This cover keeps fingers and weld spatter out of a small belt drive on the side of a robot's forearm.

Take the driven pulley's axis as origin, u along the line to the motor, v across it and height from the arm's flat face, in mm.
- Pulleys: at u 0 and 289.5, both 32 over their flanges, up to height 14.7. The motor slides 1.5 each way along the arm.
- Belt: 9 wide, its spans 25.6 apart inside and 30.2 outside, from height 4.5 to 13.5.
- Arm's face: an opening of 68 at u 0 and one of 36 at the motor; both must be shut.
- In the 68 opening six screw heads turn with the robot's wrist, out to 27.3 from the axis and up to height 1.5. The cover mustn't touch them.
- M4 threads in the face at u 54, 146 and 238, v 0.
- Two screw heads, 7.6 across and 2.2 high, lie on the face: one 19 from the motor toward the driven pulley and 30 to one side, the other 29 from the motor on the line itself. The cover mustn't rest on either. Both slide with the motor.
- Arm's edge: hollow on the first head's side. It lies 30.5 from the line at u 56, 20.6 at u 118, 19.7 at u 137, 24.4 at u 190 and 29.2 at u 213.
- Two counterbores of 10 in the arm's face, their screw heads 3 below it: one at u 246, 25 from the line on the side away from the first head, the other at u 237, 30 from the line on the first head's side.
- Liquid gasket under the rim.
- Production: 1,500 a year.

The two openings set the outline. At the driven pulley the rim runs from radius 35 to 39, just outside the 68 opening. At the motor the outer radius is 24.5, which by itself would leave about 0.5 mm to the screw head beside it. Two tangents join the circles.

On the first head's side the tangent runs up to 12.5 mm outside the arm's hollow edge. With a rim alone, a slot up to 8.5 mm wide from about u 40 to 195 would let fingers and spatter in to the belt. So the cover has a floor there, 3 mm thick and flush with the rim, from u 10 to 215 and from the wall in to 16 mm from the line, but no nearer than 34 mm to the driven pulley's axis, with that edge milled. There it seats on at least 3.5 mm of the arm's face. It passes the belt by 0.9 mm, and stays over 6 mm outside the screw heads that turn in the opening.

On the other side the rim runs 22.7 to 26.7 mm from the line at u 246, right across a counterbore, and leaves spatter a way in 3 mm deep. At the counterbore at u 237 it keeps only 2 mm of seat. Both must be filled flush with the gasket silicone before the cover goes on.

The 0.5 mm at the screw head would be too little as well. It would shrink to under 0.2 mm when the motor slides toward the driven pulley, and a sand-cast edge varies by more than that, so the cover could rest on the head. The rim's outside is therefore milled back 1.5 mm from the tangent beside the head, 14 mm long and 3 mm high. That keeps over 1.6 mm to the head wherever it slides, and leaves 2.5 mm of rim.

I set the height at 21 mm with a 4 mm roof, so the pulleys have 2.3 mm above them. At the motor the inner wall is about 3.8 mm from the pulley's flange, enough for the sliding.

The three screws sit between the belt's spans, in bosses up to 14 mm across, with nearly 6 mm to the belt on each side. Their heads are sunk 9 mm, so nothing sticks out to catch.

Hot spatter rules out a thin plastic lid. The cover is sand cast in A356 over a core, with slightly leaning walls, and then faced, milled, drilled and painted. A pattern is cheap enough for 1,500 a year.

The part in CadQuery (millimetres):

```python
"""J6 belt cover, drawn where it sits on the robot's forearm.

The driven pulley's axis is at x 675, z 190 and runs along y. The arm's face is at y 66, and height counts from there toward +y.
The line to the motor (u) runs toward -x and rises 9.4 degrees toward +z; the screw head beside the cover is on its -z side.
"""

import math
import cadquery as cq

J4_HIGH, J5_OUT = 190, 675  # forearm axis above the elbow, wrist centre in front of it
CLEARANCE = {4: 4.5}
COUNTERBORE = {4: 8}


def polar(r, angle):
    return r * math.cos(math.radians(angle)), r * math.sin(math.radians(angle))


COVER_WALL = 4


def teardrop(plane, height, ra, rb, length):
    """Two circles and their tangents."""
    lean = math.degrees(math.acos((ra - rb) / length))
    ax, ay = polar(ra, lean)
    bx, by = polar(rb, lean)
    return (
        cq.Workplane(plane)
        .workplane(offset=height)
        .moveTo(ax, ay)
        .threePointArc((-ra, 0), (ax, -ay))
        .lineTo(length + bx, -by)
        .threePointArc((length + rb, 0), (length + bx, by))
        .close()
        .val()
    )


def belt_centres(teeth, pulleys, pitch):
    """The distance between two pulleys at which a belt of so many teeth is taut."""
    r1, r2 = (n * pitch / (2 * math.pi) for n in pulleys)
    c = teeth * pitch / 2
    for _ in range(30):
        a = math.asin((r1 - r2) / c)
        c = (teeth * pitch - r1 * (math.pi + 2 * a) - r2 * (math.pi - 2 * a)) / (2 * math.cos(a))
    return c


SUPPORT_OUT = 66
J6_BELT_TEETH, J6_PULLEYS, J6_MOTOR_ANGLE = 223, (30, 30), 170.6  # teeth of the belt and of its pulleys; angle of the line to the motor, from x toward z
J6_CENTRES = belt_centres(J6_BELT_TEETH, J6_PULLEYS, 3)
SUPPORT_NOSE = 46
J6_COVER_OUT = 87
J6_COVER_HIGH = J6_COVER_OUT - SUPPORT_OUT
J6_COVER_SCREWS = [(54, 0), (146, 0), (238, 0)]
SCREW_SIZE, SCREW_GRIP = 4, 12
way_x, way_z = polar(1, J6_MOTOR_ANGLE)
J6_LINE = cq.Plane(origin=(J5_OUT, SUPPORT_OUT, J4_HIGH), xDir=(way_x, 0, way_z), normal=(0, 1, 0))  # on the arm's face; its x runs to the motor, and the screw head beside the cover is on its -y side
J6_OPENING = 68  # in the arm's face, round the driven pulley
J6_FLOOR, J6_FLOOR_THICK = [(10, -36.5), (215, -26), (215, -16), (10, -16)], 3  # reaches from inside the wall over the arm's hollow edge; the edge at -16 is milled, to pass the belt
J6_RELIEF, J6_RELIEF_HIGH = [(263.4, -36), (277.4, -36), (277.4, -23.64), (263.4, -24.34)], 3  # milled 1.5 into the rim, beside the screw head that slides with the motor


def j6_cover_loft(*sections):
    outlines = [teardrop(J6_LINE, high, SUPPORT_NOSE - 7 - inset, 24.5 - inset, J6_CENTRES) for high, inset in sections]
    return cq.Workplane(obj=cq.Solid.makeLoft(outlines, True))


cover = j6_cover_loft((0, 0), (J6_COVER_HIGH - 3, 0.6), (J6_COVER_HIGH, 3)).cut(
    j6_cover_loft((0, COVER_WALL), (J6_COVER_HIGH - COVER_WALL, COVER_WALL + 0.8))
)

for u, v in J6_COVER_SCREWS:  # between the belt's spans
    boss = cq.Solid.makeCone(13 / 2, 14 / 2, 18, J6_LINE.toWorldCoords((u, v, 0)), J6_LINE.zDir)
    cover = cover.union(cq.Workplane(obj=boss))

# floor over the arm's hollow edge
floor = (
    cq.Workplane(J6_LINE)
    .polyline(J6_FLOOR)
    .close()
    .extrude(J6_FLOOR_THICK)
    .cut(cq.Workplane(J6_LINE).circle(J6_OPENING / 2).extrude(J6_FLOOR_THICK))
)
cover = cover.union(floor)

screw_holes = (
    cq.Workplane(J6_LINE)
    .pushPoints(J6_COVER_SCREWS)
    .circle(CLEARANCE[SCREW_SIZE] / 2)
    .extrude(SCREW_GRIP)
)
screw_heads = (
    cq.Workplane(J6_LINE)
    .workplane(offset=SCREW_GRIP)
    .pushPoints(J6_COVER_SCREWS)
    .circle(COUNTERBORE[SCREW_SIZE] / 2)
    .extrude(J6_COVER_HIGH - SCREW_GRIP)
)
relief = cq.Workplane(J6_LINE).polyline(J6_RELIEF).close().extrude(J6_RELIEF_HIGH)

result = cover.cut(screw_holes).cut(screw_heads).cut(relief)
```
